Each of a robot's two drive wheels needs a part that joins it to the gearbox shaft, 200 a year in all. Measured outward from the shaft's 20 mm shoulder, the 15 mm shaft is 22 mm long, has an M5 thread in its end and a 5 mm wide key from 2 to 20 mm that stands 2 mm proud; the wheel's 6 mm web must start at 10 mm, and has a 30 mm bore and four 5.5 mm holes on a 45 mm circle for M5 × 14 screws. The wheel bears 106 N, the torque peaks at 9.2 N m, gearbox screw heads begin 33.6 mm from the axis, and wheel and joining part must come off together when the end screw is undone.

The wheel must run true and still come off with one screw. Bore, spigot and flange face are therefore turned in one chucking, from C45, which also stands the key's pressure: 9.2 N m / 7.5 mm over 13 × 2 mm is 47 MPa.

The flange is 10 mm thick, which puts the wheel's web where it belongs. The wheel screws reach 8 mm into its tapped holes and so never touch the gearbox. At 58 mm across, it leaves 4 mm of steel outside the threads and clears the gearbox's screw heads.

A spigot of 29.94 mm centres the wheel, so the screws only clamp. Its 1 mm chamfer leads the wheel on. The whole part is 23 mm long, 1 mm more than the shaft, so a washer under the end screw presses on it and not on the shaft. The keyway is broached right through.

The part in build123d (millimetres):

```python
"""Hub."""

import math
from build123d import *

def sin(degrees):
    return math.sin(math.radians(degrees))


def cos(degrees):
    return math.cos(math.radians(degrees))


def circle_of(count, diameter, x=0, y=0, start=0):
    """Points spread evenly on a circle about x, y."""
    return [(x + diameter / 2 * cos(start + 360 * k / count), y + diameter / 2 * sin(start + 360 * k / count)) for k in range(count)]


SHAFT_D = 15
KEY_W = 5
HUB_D = 58
HUB_FLANGE = 10
HUB_SPIGOT = 30
HUB_PLAY = 0.06
HUB_L = 23
WHEEL_SCREWS = circle_of(4, 45, start=45)


def pierce(plane, points, diameter, depth, above=2):
    """Holes square to a plane, from a little above it to depth below it, in the part being built."""
    with Locations(plane), Locations(*[(x, y, above) for x, y in points]):
        Cylinder(diameter / 2, depth + above, align=(Align.CENTER, Align.CENTER, Align.MAX), mode=Mode.SUBTRACT)


def turned(points):
    """A body of revolution about z from a profile of (radius, z)."""
    with BuildPart() as part:
        with BuildSketch(Plane.XZ):
            Polygon(*points, align=None)
        revolve(axis=Axis.Z)
    return part.part


CHAMFER = 0.5
KEYWAY_TO = SHAFT_D / 2 + 2.3  # DIN 6885

spigot = (HUB_SPIGOT - HUB_PLAY) / 2
with BuildPart() as hub:
    add(turned([(SHAFT_D / 2, CHAMFER), (SHAFT_D / 2 + CHAMFER, 0), (HUB_D / 2 - CHAMFER, 0), (HUB_D / 2, CHAMFER), (HUB_D / 2, HUB_FLANGE - CHAMFER), (HUB_D / 2 - CHAMFER, HUB_FLANGE),
                (spigot, HUB_FLANGE), (spigot, HUB_L - 1), (spigot - 1, HUB_L), (SHAFT_D / 2, HUB_L)]))
    Box(KEYWAY_TO, KEY_W, HUB_L, align=(Align.MIN, Align.CENTER, Align.MIN), mode=Mode.SUBTRACT)
    pierce(Plane.XY.offset(HUB_FLANGE), WHEEL_SCREWS, 5, HUB_FLANGE)

result = hub.part
```
